We need a grip for the hook-side lever of vineyard shears, 100,000 a year. Origin at the pivot, x toward the tips, z = 0 the middle plane; the grip lies on +y.

- Steel tang inside: 3 mm thick about z = 0, to x = -98, with 3.6 mm holes at (-33, 14.8) and (-41.3, 13.4). Between x = -18.5 and -13 it is cranked up; ahead of that the blade lies from z = 0 to 2.9.
- Spring: 9 mm outside, along y at x = -22, seated at y = 9, round a steel peg.
- Open stop: the other blade's heel, 2.4 mm thick below z = 0, swings within 14.4 mm of the pivot. Stop its flat 35 degrees from -x.
- Latch loop: 1.5 mm wire, hinged at (-118, 11), and 32 mm from there to its cross bar. Its legs are 9 mm apart inside, and its inturned ends stop 1.25 mm from z = 0. It folds forward along the grip and must stay there.
- A 2 mm cord at the end.

The hand squeezes with 300 N at x = -90, may pull open with 60 N, and must not slide forward. Sun, rain and sap; easy to see in grass.

Since the tang already carries the bending, the grip can be plastic: orange-red PP-GF30, stabilised against sunlight and injection moulded over the finished blade. Plastic running through the two holes locks it without rivets.

It is 12 mm thick, which leaves 4.5 mm over the tang on the flat sides of the grip. The mould parts at z = 0, with 2 degrees of draft. Side cores make the 9.5 mm spring pocket and hollow the end. The head rises to y = 26.2 and the grip drops to about 22, which stops the hand.

A nose under the blade stops the heel on about 10 mm². Pulling with 60 N puts 60 × 90 / 10.8 = 500 N there, or 50 MPa, so it isn't for hard prying.

The end is thinned to 9 mm where the loop folds, and to 5.6 mm at its 1.6 mm hinge hole, so that the inturned ends engage. A 0.5 mm nub holds the folded loop. A 2.5 mm hole takes the cord.

The part in CadQuery (millimetres):

```python
"""Upper handle."""

from math import atan2, cos, radians, sin, tan
import cadquery as cq


def behind(reach, angle):
    """The point so far behind the pivot and so many degrees toward the upper handle."""
    return -reach * cos(radians(angle)), reach * sin(radians(angle))


SQUEEZE, OPENING = 1.5, 35  # degrees from the latched place to the two stops
INNER_SLANT = 5.5  # the inner faces of the handle heads point at the pivot
SPRING_X = -22
POCKET_D, POCKET_FLOOR = 9.5, 9
PEG_ROOT, PEG_TIP, PEG_R = 5, 4.4, 0.8  # each tang has a steel peg; the two meet inside the spring as the shut stop
SLOT_X, SLOT_Y, SLOT_R = -15.8, 9.8, 1.8  # the tang is cut back round the spring's pocket
PEG = [(SPRING_X - PEG_ROOT / 2, SLOT_Y, SLOT_R),
       *[(x, -x * tan(radians(SQUEEZE / 2)), PEG_R) for x in (SPRING_X - PEG_TIP / 2, SPRING_X + PEG_TIP / 2)],
       (SPRING_X + PEG_ROOT / 2, SLOT_Y, SLOT_R)]
HOOK_STRIP = 3
FACE_STOCK = 0.1
HOOK_T = HOOK_STRIP - FACE_STOCK
GROUND_X = -12  # the running faces are ground ahead of this
CRANK_X, CRANK_END, CRANK_R = -13, -18.5, 6  # each tang is cranked into the middle of its handle
TANG = [(-8, 15.5, 4), (-28, 24, 8), (-41, 19, 20), (-98, 19.3, 2.5), (-98, 13.6, 2.5), (-72, 13, 150), (-41, 7.8, 10),
        (-32, 7, 2), (-29, SLOT_Y, 2), *PEG, (SLOT_X, SLOT_Y, SLOT_R)]  # carries the hand's force along the grip
TANG_HOLES, TANG_HOLE_D = [(-33, 14.8), (-41.3, 13.4)], 3.6  # key the handle to the tang
LUG_SLANT = 2.5  # the counter blade's lug closes the gap ahead of the spring, and stays clear of the other lever
HOOK_LUG = (SLOT_X, SLOT_X * tan(radians(LUG_SLANT)), 1.2)
HOOK = [(-5, 15.5, 1.5), *TANG, HOOK_LUG, (0, 0, 1)]  # the counter blade, only as far as the pivot
HEEL_ANGLE = 70  # the heel's flat points at the pivot, and meets the upper handle's nose when open
HALF, DRAFT, CORE_DRAFT = 6, 2, 1
GRIP_BACK, GRIP_CHAMFER, HEAD_CHAMFER = 5.5, 2.3, 0.6
FRONT_X, FRONT_SLANT, FRONT_CHAMFER = -12.5, 21, 0.8
HEAD = [(x, -x * tan(radians(INNER_SLANT)), outer, back, HEAD_CHAMFER)
        for x, outer, back in [(-4, 15.2, 2), (-28, 26.2, 7), (-33, 24.4, 6.5)]]
NECK = (-35, 4.2, 23.7, 6.3)
WAIST = [(-75, 10.8, 22.2), (-90, 11.5, 22.2), (-103, 10.6, 22)]
UPPER_GRIP = [NECK, (-41, 5.6, 22.4, 5.8), (-48, 7, 21.9), (-60, 9.1, 22), *WAIST, (-112, 8.9, 21.6), (-118.5, 7.2, 21.1),
              (-123, 7.3, 19.8, 5, 2.1, 5.6), (-125.8, 8.5, 17.4, 3.6, 1.6, 4.3), (-127, 10.7, 14.5, 1.6, 1, 2.4)]
PANEL, PANEL_R, PANEL_DEPTH = [(-15.2, 4.1), (-13.2, 14.7), (-29.3, 17.6), (-37.8, 13.6), (-28, 6)], 0.6, 0.4
HOLLOW_R, FLOOR_R = 1, 0.5  # a hollow in a grip's inner face is (x, length, width, y of the floor)
CLASPS = ((-58, 4, 5.6, 11.8), (-90, 4, 5.6, 14.6))  # here the mould holds the tang's edge against the melt
UPPER_HOLLOWS = ((-108, 14, 4.5, 16.5), (-122.1, 4.4, 3, 16.5))  # core out the end, on both sides of the hinge
STOP_ANGLE = HEEL_ANGLE - OPENING
STOP_NOSE = [behind(13, STOP_ANGLE), behind(8.6, STOP_ANGLE), behind(8.6, 6), behind(13, 8)]
STOP_NOSE_H = 5  # under the counter blade
HEEL_ROOM = [(0, 0), *[behind(14.5, angle) for angle in (STOP_ANGLE, 50, HEEL_ANGLE)]]  # the heel swings in here
WEB_HALF = 4.5
EYE_HALF = 2.8
NUB, NUB_R, NUB_H = (-110, 10.9), 1, 0.5  # on the underside; the folded latch clicks over it
RECESS = [(-129, 11.8), (-106, 13.6), (-86, 11.8)]  # takes the folded latch
HANG_HOLE, HANG_HOLE_D = (-122.1, 10.1), 2.5
HINGE = (-118, 11)
LATCH_LEAN = -4
WIRE_D = 1.5
HINGE_HOLE_D = 1.6


def outline(corners, plane="XY", origin=(0, 0, 0)):
    """A closed profile through corners of (x, y, radius)."""
    points = [cq.Vector(x, y) for x, y, _ in corners]
    profile = cq.Workplane(plane, origin=origin)
    for i, corner in enumerate(points):
        radius = corners[i][2]
        back = (points[i - 1] - corner).normalized()
        ahead = (points[(i + 1) % len(points)] - corner).normalized()
        half_angle = back.getAngle(ahead) / 2
        start = corner + back * (radius / tan(half_angle))
        end = corner + ahead * (radius / tan(half_angle))
        profile = profile.lineTo(start.x, start.y) if i else profile.moveTo(start.x, start.y)
        if radius:
            middle = corner + (back + ahead).normalized() * (radius / sin(half_angle) - radius)
            profile = profile.threePointArc((middle.x, middle.y), (end.x, end.y))
    return profile.close()


def drafted(profile, height, draft):
    """A profile drawn out along its normal with sharp corners; it widens by the draft angle."""
    near = profile.val()
    far = near.offset2D(abs(height) * tan(radians(draft)), "intersection")[0]
    far = far.moved(cq.Location(profile.plane.zDir * height))
    return cq.Workplane(obj=cq.Solid.makeLoft([near, far]))


def crank():
    """The strip seen from the side, as it is bent, with its underside ground to z = 0."""
    half = HOOK_STRIP / 2
    shift = half * tan(atan2(half - FACE_STOCK, CRANK_X - CRANK_END) / 2)
    side = [(5, HOOK_T, 0), (CRANK_X - shift, HOOK_T, CRANK_R + half), (CRANK_END - shift, half, CRANK_R - half),
            (-110, half, 0), (-110, -half, 0), (CRANK_END + shift, -half, CRANK_R + half),
            (CRANK_X + shift, -FACE_STOCK, CRANK_R - half), (GROUND_X, -FACE_STOCK, 0), (GROUND_X, 0, 0), (5, 0, 0)]
    return outline(side, "XZ").extrude(30, both=True)


def make_counter_blade():
    """A blank that is cranked, and ground on its underside."""
    holes = cq.Workplane().pushPoints(TANG_HOLES).circle(TANG_HOLE_D / 2).extrude(2 * HALF, both=True)
    return outline(HOOK).extrude(HOOK_STRIP, both=True).intersect(crank()).cut(holes)


def grip_section(x, inner, outer, back=GRIP_BACK, edge=GRIP_CHAMFER, half=HALF):
    """Flat sides, a round back and chamfered inner edges, drafted both ways from z = 0."""
    lean = tan(radians(DRAFT)) * half
    return (
        cq.Workplane("YZ", origin=(x, 0, 0))
        .moveTo(inner, 0)
        .lineTo(inner + lean, half - edge)
        .lineTo(inner + lean + edge, half)
        .lineTo(outer - back, half)
        .bezier([(outer - 0.4 * back, half), (outer - lean, 0.6 * half), (outer, 0)], includeCurrent=True)
        .bezier([(outer - lean, -0.6 * half), (outer - 0.4 * back, -half), (outer - back, -half)], includeCurrent=True)
        .lineTo(inner + lean + edge, -half)
        .lineTo(inner + lean, edge - half)
        .close()
        .val()
    )


def both_sides(plan, z, lean):
    """What is cut from both sides of a handle down to z; its wall leans by (x, y) for each mm of height."""
    wire = plan.val().moved(cq.Location(cq.Vector(0, 0, z)))
    cut = cq.Solid.extrudeLinear(wire, [], cq.Vector(*lean, 1) * (2 * HALF))
    return cq.Workplane(obj=cut).mirror("XY", union=True)


def side_cores(hollows):
    """The spring's pocket and the grip's hollows, all open toward the other handle."""
    pocket = cq.Solid.makeCone(
        POCKET_D / 2,
        POCKET_D / 2 + POCKET_FLOOR * tan(radians(CORE_DRAFT)),
        POCKET_FLOOR,
        pnt=cq.Vector(SPRING_X, POCKET_FLOOR, 0),
        dir=cq.Vector(0, -1, 0),
    )
    cores = cq.Workplane(obj=pocket)
    for x, length, width, floor in CLASPS + hollows:
        corners = [(x + i * length / 2, j * width / 2, HOLLOW_R) for i, j in ((-1, -1), (1, -1), (1, 1), (-1, 1))]
        hollow = drafted(outline(corners, "XZ", (0, floor, 0)), floor, CORE_DRAFT)
        cores = cores.union(hollow.faces(">Y").edges().fillet(FLOOR_R))
    return cores


def handle_body(grip):
    """A head with its slanted front and two sunk panels, and a grip."""
    head = cq.Solid.makeLoft([grip_section(*row) for row in [*HEAD, NECK]], True)
    rest = cq.Solid.makeLoft([grip_section(*row) for row in grip])
    # the room ahead of the slanted front
    front = (
        cq.Workplane(origin=(FRONT_X, 0, 0))
        .transformed(rotate=(0, 0, -FRONT_SLANT))
        .moveTo(10, 0)
        .rect(20, 60)
    )
    panel = outline([(*corner, PANEL_R) for corner in PANEL], origin=(0, 0, HALF - PANEL_DEPTH))
    return (
        cq.Workplane(obj=head)
        .union(cq.Workplane(obj=rest))
        .cut(both_sides(front, 0, (-tan(radians(DRAFT)), 0)))
        .cut(both_sides(front, HALF - FRONT_CHAMFER, (-1, 0)))
        .cut(drafted(panel, 2 * PANEL_DEPTH, 20).mirror("XY", union=True))
    )


def upper_form():
    """The upper handle's outside, with the open stop. The folded latch rides up from the thin eye and clicks over a nub."""
    recess = (
        cq.Workplane()
        .moveTo(*RECESS[0])
        .threePointArc(RECESS[1], RECESS[2])
        .lineTo(RECESS[-1][0] + 15, 0)
        .lineTo(RECESS[0][0], 0)
        .close()
    )
    # the room behind a line across the handle's end
    end = (
        cq.Workplane(origin=(*HINGE, 0))
        .transformed(rotate=(0, 0, LATCH_LEAN))
        .moveTo(WIRE_D - 10, 0)
        .rect(20, 40)
    )
    eye = both_sides(recess, EYE_HALF, (1, 0.2)).intersect(both_sides(end, EYE_HALF, (1, 0.2)))
    nose = drafted(cq.Workplane().polyline(STOP_NOSE).close(), -STOP_NOSE_H, -CORE_DRAFT)
    heel_room = drafted(cq.Workplane().polyline(HEEL_ROOM).close(), -HALF, CORE_DRAFT)
    nub = cq.Workplane(origin=(*NUB, NUB_R - NUB_H - WEB_HALF)).sphere(NUB_R, direct=(1, 0, 0))
    return (
        handle_body(UPPER_GRIP)
        .union(nose)
        .cut(heel_room)
        .cut(both_sides(recess, WEB_HALF, (0, 0.4)))
        .cut(eye)
        .union(nub)
        .cut(cq.Workplane().moveTo(*HANG_HOLE).circle(HANG_HOLE_D / 2).extrude(2 * HALF, both=True))
        .cut(cq.Workplane().moveTo(*HINGE).circle(HINGE_HOLE_D / 2).extrude(2 * HALF, both=True))
    )


result = upper_form().cut(side_cores(UPPER_HOLLOWS)).cut(make_counter_blade())
```
